Wearers open this necklace clasp by pushing a small knob round a ring with a thumbnail. Design the knob. Heights are radii from the ring's centre, along the knob's axis.

- It fixes with threadlocker into a sliding bolt, 2.0 mm round: flat seat at 6.6, a 1.25 mm hole down to 5.7, then an M1.2 x 0.25 thread to the bolt's round underside, 4.7 at its lowest. Nothing may project from it, or the bolt jams.
- It passes through a 1.6 mm wide slot in a tube whose outside is at 7.1. The slot's ends are the stops for its 45° travel.
- At each end of travel a fixed collar stands 11.5° away, 1.0 mm wide and 0.6 mm thick with edges rounded to 0.28 mm, its rim at 7.75.
- Stay below 12.5.

A thumb may force it against a stop with 20 N. It will be handled daily, and must feel smooth against skin. Quantity: 300 a year.

Every feature is round about one axis, so the knob is turned from 316 stainless bar in one piece and parted off at the crown.

The grip is a 2.5 mm ball centred at 9.2. Its underside, at 7.95, stays above the collars' rims. A taller ball would only lengthen the lever on the stem.

A 1.5 mm neck runs in the 1.6 mm slot and meets its ends. The neck's lower end is the shoulder that seats on the bolt. A 1.8 mm flange sits 0.1 mm above the tube and stops 0.09 mm short of the collars.

The stem is 1.2 mm thick and 1.8 mm long. On the axis it ends 0.1 mm inside the bolt, but the bolt's underside is round, and the rim of the stem's tip stands 0.006 mm proud of it. The stem must be shortened to 1.7 mm before it is made, which brings the rim 0.08 mm inside. Its first 0.9 mm is plain, so with the shoulder seated tight the highest bending misses the thread. At 20 N that is about 45 N·mm / 0.17 mm³ = 265 MPa. Annealed 316 would yield, so the bar must be cold drawn, and the push remains to be tested.

The model, in CadQuery:

```python
"""Knob. Z = 0 is the flange's underside, 7.2 from the ring's centre; +Z points outward."""

import cadquery as cq

RING_R = 5.7
TUBE_D = 2.8
WALL, PLAY, BOLT_PLAY = 0.3, 0.1, 0.2  # the bolt's play allows for a bent bore
BORE = TUBE_D - 2 * WALL
BOLT_D = BORE - BOLT_PLAY
BALL_D, BALL_Z, NECK_D, FLANGE_D, FLANGE_T = 2.5, 2.0, 1.5, 1.8, 0.5
FLANGE_R = RING_R + TUBE_D / 2 + PLAY
STEM_D = 1.2
STEM_L = 1.8
STEM_CHAMFER = 0.15
SEAT_DEPTH = 0.1
SEAT_R = RING_R + BOLT_D / 2 - SEAT_DEPTH
SHANK_L = FLANGE_R - SEAT_R

stem = (
    cq.Workplane("XY", origin=(0, 0, -SHANK_L - STEM_L))
    .circle(STEM_D / 2)
    .extrude(STEM_L)
    .faces("<Z")
    .edges()
    .chamfer(STEM_CHAMFER)
)
neck = (
    cq.Workplane("XY", origin=(0, 0, -SHANK_L))
    .circle(NECK_D / 2)
    .extrude(SHANK_L + BALL_Z)
)
flange = cq.Workplane("XY").circle(FLANGE_D / 2).extrude(FLANGE_T)
ball = cq.Workplane("XY", origin=(0, 0, BALL_Z)).sphere(BALL_D / 2)

result = stem.union(neck).union(flange).union(ball)
```
